The fork carries a pipe crawler's tilting camera and turns with it about the pipe's axis, sealed to 10 m of water. Along that axis from the lamp collar's face, it plugs onto a shaft whose shoulder is at 5, with a 28 mm spigot 6.5 long, dimpled above and below at 8.3 for set screws, and a 16 mm nose that seals up to 17. The camera, 50 mm wide and 42 in radius with its rims chamfered 4 mm and its window 40 ahead of its axle, tilts 120° each way about a cross axis at 95, in two 12 × 21 × 5 mm bearings and 16.9 mm seals, with a 1.2 mm retainer ring between each seal and its bearing. A 16 × 54 mm gearmotor lies crosswise at 36.6, three gears run on the right side and a control board sits on the left, each under a sealed cover. Knocks reach 250 N sideways on one tip; 200 a year.

Both tilt bearings must line up and every wall keeps water out, so I mill the fork in one piece from 6061-T6.

The cheeks stand 51.2 mm apart, 0.6 mm clear of the camera on each side, and are 9.4 mm thick. They run to 143, which is 8 mm beyond the window, so the tips hit an obstacle first. The solid root ends 44 mm behind the tilt axis. That clears the camera's 42 mm radius, and the 6.5 mm cutter corners are where it passes closest, by about 0.5 mm. It needs its chamfered rims for that: square ones would foul the corners by 0.9 mm.

The root is hollowed crosswise for the motor. Fins above and below shed heat from motor and board.

The left cheek is thinned to 3.4 mm for the board between full-height rims. With 250 N at its tip, 92 mm out, it sees about 65 MPa.

Bearings and seals go in from outside, for service. Two M4 set screws hold the neck, placed outside its seal so they can't leak.

The part in FreeCAD (millimetres):

```python
"""Fork."""

import math
import FreeCAD as App
import Part
from FreeCAD import Vector

PITCH = {2: 0.4, 2.5: 0.45, 3: 0.5, 4: 0.7, 5: 0.8, 8: 1.25}
CLEAR = {2: 2.4, 2.5: 2.9, 3: 3.4, 4: 4.5, 5: 5.5, 8: 9}
GROOVE_W = 2.1
GROOVE_DEEP = 1.15
SEAL_LAND = 2.3
LEAD_IN = 0.4
TIGHT = 0.02
SLIDE = 0.01  # over size: seats that a standing outer ring slides into
BOARD_T = 1.6
FORK_X, ROOT_X, TILT_X, FORK_Y, CHEEK_IN, CHEEK_Z, FIN_Z = (5, 143), 51, 95, 35, 25.6, 31, 38
NOSE = 13
CHEEK_SEAT = 37
FIN_GROOVES = (6, 12, 18)
CHEEK_BAY = (15, 117, -21, 21, 6.5)
CHEEK_SCREWS = [(x, s * 27.3) for x in (12, 85, 117) for s in (-1, 1)]
HEAD_M = 0.8
HEAD_TEETH = (18, 40, 48)
IDLER_GAP = HEAD_M * (HEAD_TEETH[1] + HEAD_TEETH[2]) / 2
MOTOR_GAP = IDLER_GAP + HEAD_M * (HEAD_TEETH[0] + HEAD_TEETH[1]) / 2
TILT_MOTOR_Y = 26
MOTOR_WALL = 3
HEAD_MOTOR_BOLT = 6
NECK_D = 28
NECK_L = 6.5
NECK_NOSE_D = 16
NECK_END = 12
NECK_SCREW, NECK_DIMPLE_R = 3.3, 12
TILT_SEAL_D, TILT_SEAL_Y = 16.9, (26.6, 28.8)  # split groove to ISO 7425-2, for a PTFE rotary seal on a shaft of 12
HEAD_BOARD_Y = 29
HEAD_BOARD_HOLES = [(49.5, -16), (49.5, 16)]
TILT_RANGE, STOP_R = 120, 14.5
SIDES = (-1, 1)  # right, left
WAY = {"x": Vector(1, 0, 0), "y": Vector(0, 1, 0), "z": Vector(0, 0, 1)}
TURN = {
    "x": App.Rotation(Vector(1, 1, 1), 120),
    "y": App.Rotation(Vector(1, 0, 0), 90),
    "z": App.Rotation(),
}


def mirrored(half):
    return [*half, *[(-u, v) for u, v in half[::-1]]]


def grown(box, by):
    return box[0] - by, box[1] + by, box[2] - by, box[3] + by, box[4] + by


def outline(points):
    corners = [Vector(u, v, 0) for u, v in points]
    return Part.Face(Part.makePolygon(corners + corners[:1]))


def panel(u0, u1, v0, v1, radius=0):
    if not radius:
        return outline([(u0, v0), (u1, v0), (u1, v1), (u0, v1)])
    r, k = radius, radius * (1 - math.sqrt(0.5))
    corners = [
        [(u0, v0 + r), (u0 + k, v0 + k), (u0 + r, v0)],
        [(u1 - r, v0), (u1 - k, v0 + k), (u1, v0 + r)],
        [(u1, v1 - r), (u1 - k, v1 - k), (u1 - r, v1)],
        [(u0 + r, v1), (u0 + k, v1 - k), (u0, v1 - r)],
    ]
    corners = [[Vector(u, v, 0) for u, v in corner] for corner in corners]
    edges = []
    for i, corner in enumerate(corners):
        edges.append(Part.Arc(*corner).toShape())
        edges.append(Part.LineSegment(corner[2], corners[(i + 1) % 4][0]).toShape())
    return Part.Face(Part.Wire(edges))


def spots(axis, points, at):
    """Places on a face across the axis."""
    return [TURN[axis].multVec(Vector(u, v, 0)) + WAY[axis] * at for u, v in points]


def pad(axis, sketch, start, end):
    place = App.Placement(WAY[axis] * min(start, end), TURN[axis])
    return sketch.transformed(place.toMatrix()).extrude(WAY[axis] * abs(end - start))


def drill(axis, points, d, face, end, point=False, sink=0):
    """Holes from face to end, with the drill's point, and a 90 degree countersink of that diameter."""
    out = WAY[axis] * math.copysign(1, face - end)
    tools = []
    for p in spots(axis, points, end):
        tools.append(Part.makeCylinder(d / 2, abs(face - end), p, out))
        if point:
            tools.append(Part.makeCone(0, d / 2, 0.3 * d, p - out * (0.3 * d), out))
    if sink:
        deep = (sink - d) / 2
        for p in spots(axis, points, face):
            tools.append(Part.makeCone(d / 2, sink / 2, deep, p - out * deep, out))
    return tools


def seat(axis, points, d, face, end):
    return drill(axis, points, d, face, end, sink=d + 2 * LEAD_IN)


def tap(axis, points, size, face, tip):
    """Blind threads for screws that end at tip."""
    run_out = math.copysign(round(1.7 * PITCH[size], 1), tip - face)
    core = round(size - PITCH[size] + 0.001, 1 if size > 3 else 2)
    return (drill(axis, points, size, face, tip + run_out)
            + drill(axis, points, core, face, tip + 2 * run_out, point=True))


def ream(axis, points, d, face, end, under=TIGHT):
    """Blind holes for pins."""
    return (seat(axis, points, d - under, face, end)
            + drill(axis, points, d - 0.2, face, end + math.copysign(0.7, end - face), point=True))


def seal_groove(axis, box, face, way):
    """The groove for an O-ring that follows the rim of the panel."""
    end = face + way * GROOVE_DEEP
    outer = pad(axis, panel(*grown(box, GROOVE_W / 2)), face, end)
    inner = pad(axis, panel(*grown(box, -GROOVE_W / 2)), face, end)
    return outer.cut(inner)


def head_motor_bolts(centre):
    return [(centre[0] + s * HEAD_MOTOR_BOLT, centre[1]) for s in SIDES]


def cheek_outline():
    rear, nose = FORK_X
    half = [(rear, CHEEK_Z), (nose - NOSE, CHEEK_Z), (nose, CHEEK_Z - NOSE)]
    return outline(half + [(x, -z) for x, z in half[::-1]])


def stop_slot(width):
    """The arc that the stop pin sweeps, with round ends."""
    first, last = math.radians(180 - TILT_RANGE), math.radians(180 + TILT_RANGE)
    w = width / 2

    def at(angle, r, along=0):
        c, s = math.cos(angle), math.sin(angle)
        return Vector(TILT_X + r * c - along * s, r * s + along * c, 0)

    arcs = [
        Part.Arc(at(first, STOP_R + w), at(math.pi, STOP_R + w), at(last, STOP_R + w)),
        Part.Arc(at(last, STOP_R + w), at(last, STOP_R, w), at(last, STOP_R - w)),
        Part.Arc(at(last, STOP_R - w), at(math.pi, STOP_R - w), at(first, STOP_R - w)),
        Part.Arc(at(first, STOP_R - w), at(first, STOP_R, -w), at(first, STOP_R + w)),
    ]
    return Part.Face(Part.Wire([arc.toShape() for arc in arcs]))


(rear, nose), axis, motor, rise = FORK_X, [(TILT_X, 0)], (TILT_X - MOTOR_GAP, 0), FIN_Z - CHEEK_Z
fork = pad("y", cheek_outline(), -FORK_Y, FORK_Y)
cuts = [pad("z", panel(ROOT_X, nose + 10, -CHEEK_IN, CHEEK_IN, 6.5), -CHEEK_Z, CHEEK_Z)]
for s in SIDES:  # cooling fins above and below the root
    fork = fork.fuse(pad("x", outline(mirrored([(28, s * CHEEK_Z), (28 - rise, s * FIN_Z)])), rear, ROOT_X))
    slope = outline([(ROOT_X, s * CHEEK_Z), (ROOT_X, s * FIN_Z), (ROOT_X - rise, s * FIN_Z)])
    cuts.append(pad("y", slope, -FORK_Y, FORK_Y))
    for y in (k * y for y in FIN_GROOVES for k in SIDES):
        cuts.append(pad("z", panel(rear, ROOT_X, y - 1.7, y + 1.7), s * CHEEK_Z, s * FIN_Z))
for s in SIDES:
    cuts.append(seal_groove("y", grown(CHEEK_BAY, SEAL_LAND), s * FORK_Y, -s))
    cuts += seat("y", axis, 21 + SLIDE, s * FORK_Y, s * TILT_SEAL_Y[1])  # bearing 6801, on the seal's retainer
    cuts += seat("y", axis, TILT_SEAL_D, s * TILT_SEAL_Y[1], s * TILT_SEAL_Y[0])
    cuts += drill("y", axis, 12.3, s * TILT_SEAL_Y[0], s * CHEEK_IN)
    cuts += tap("y", CHEEK_SCREWS, 2.5, s * FORK_Y, s * (CHEEK_SEAT - 8))
# room for the tilt motor
cuts.append(pad("y", panel(rear + NECK_END, ROOT_X - 4, *CHEEK_BAY[2:4], 8.5), -TILT_MOTOR_Y, FORK_Y))
cuts.append(pad("y", panel(CHEEK_BAY[0], TILT_X - 13, *CHEEK_BAY[2:4], 8.5), HEAD_BOARD_Y, FORK_Y))
cuts += tap("y", HEAD_BOARD_HOLES, 2.5, HEAD_BOARD_Y, HEAD_BOARD_Y + BOARD_T - 5)
cuts += drill("y", [motor], 18, -FORK_Y, -TILT_MOTOR_Y - MOTOR_WALL)
cuts += drill("y", [motor], 7, -FORK_Y, -TILT_MOTOR_Y)
cuts += drill("y", head_motor_bolts(motor), CLEAR[2], -FORK_Y, -TILT_MOTOR_Y)
cuts += ream("y", [(TILT_X - IDLER_GAP, 0)], 4, -FORK_Y, 5.7 - FORK_Y)  # blind: the cheek is a pressure wall
cuts.append(pad("y", stop_slot(3.6), -FORK_Y, 2.5 - FORK_Y))  # the tilt gear's stop pin runs here, inside the seal
cuts += seat("x", [(0, 0)], NECK_D, rear, rear + NECK_L + 0.3)
cuts += drill("x", [(0, 0)], NECK_NOSE_D, rear + NECK_L + 0.3, rear + NECK_END, sink=NECK_NOSE_D + 1.6)
for s in SIDES:  # set screws, outside the neck's seal
    cuts += drill("z", [(rear + NECK_SCREW, 0)], 4, s * FIN_Z, 0)
    cuts += drill("z", [(rear + NECK_SCREW, 0)], CLEAR[4], s * FIN_Z, s * (NECK_DIMPLE_R + 12))

fork = fork.removeSplitter()
for tool in cuts:
    fork = fork.cut(tool)

result = fork.removeSplitter()
Part.show(result)
```
